A crane hook or shackle, which needs a clear opening of 40 mm, lifts a 2 t plate clamp by this piece. It hangs the clamp from an 18 mm pin, the datum, between two links 22.5 mm apart, and must swing at least 35° to each side with the pin raised, when two round spacers, about 18 mm across in the middle of the gap, stand at 40 mm left and right and 8 mm up. The body, 68 mm thick, then reaches 35 mm above the pin, and 71 mm when the pin is at its lowest; the load is 19.6 kN, the clamp works outdoors, and 4,000 are made each year.

The hook must stay clear of the body even with the pin down, when the body's top is 71 mm above it. I put the centre of a 46 mm hole 129.5 mm up, so its lower edge is at 106.5 mm and leaves 35 mm of room.

The spacers set the neck: 33 mm wide where they come close, which allows 40° of swing. It widens through 90 mm hollows into a ring 103 mm across.

At 4,000 a year a drop forging in 42CrMo4 suits this shape. It has 5° of draft each way from its middle plane and is 20 mm thick. The edges of the hook hole are rounded 8.5 mm, so a hook beds on a curve, and the outer edges 7.5 mm.

The pin's hole is drilled and reamed to 18.2 mm afterwards. About 240 mm² remain beside it, which makes 19.6 kN / 240 mm² = 82 MPa. The eye is tempered to 33 HRC and powder coated.

The part in CadQuery (millimetres):

```python
"""Lifting eye."""

import math
import cadquery as cq


def polar(centre, radius, angle):
    return centre[0] + radius * math.cos(math.radians(angle)), centre[1] + radius * math.sin(math.radians(angle))


def bearing(start, end):
    return math.degrees(math.atan2(end[1] - start[1], end[0] - start[0]))


DRAFT = 5
PIN_HOLE = 18.2
EYE_T, RING_D, HOOK_D, RING_UP, SHANK_W, NECK_R, NECK_UP = 20, 103, 46, 129.5, 33, 90, 36
EYE_EDGE, HOOK_EDGE = 7.5, 8.5


def belt(wheels):
    """An outline that runs anticlockwise round circles (x, y, radius) like a belt; a negative radius is a hollow."""
    runs = []
    for (*a, ra), (*b, rb) in zip(wheels, wheels[1:] + wheels[:1]):
        side = bearing(a, b) + math.degrees(math.asin((ra - rb) / math.dist(a, b))) - 90
        runs.append((polar(a, ra, side), polar(b, rb, side)))
    outline = cq.Workplane("XY").moveTo(*runs[0][0])
    for run, following in zip(runs, runs[1:] + runs[:1]):
        outline = outline.lineTo(*run[1]).tangentArcPoint(following[0], relative=False)
    return outline.close()


def eye_forging():
    neck = SHANK_W / 2 + NECK_R
    hook_hole = (
        cq.Workplane("XY")
        .center(0, RING_UP)
        .circle(HOOK_D / 2)
        .extrude(EYE_T / 2, taper=-DRAFT)
    )
    return (
        belt([(0, 0, SHANK_W / 2), (neck, NECK_UP, -NECK_R), (0, RING_UP, RING_D / 2), (-neck, NECK_UP, -NECK_R)])
        .extrude(EYE_T / 2, taper=DRAFT)
        .faces(">Z").edges().fillet(EYE_EDGE)
        .cut(hook_hole)
        .faces(">Z").edges().filter(lambda e: e.IsClosed()).fillet(HOOK_EDGE)
        .mirror("XY", union=True)
    )


pin_hole = cq.Workplane("XY").circle(PIN_HOLE / 2).extrude(EYE_T, both=True)

result = eye_forging().cut(pin_hole)
```
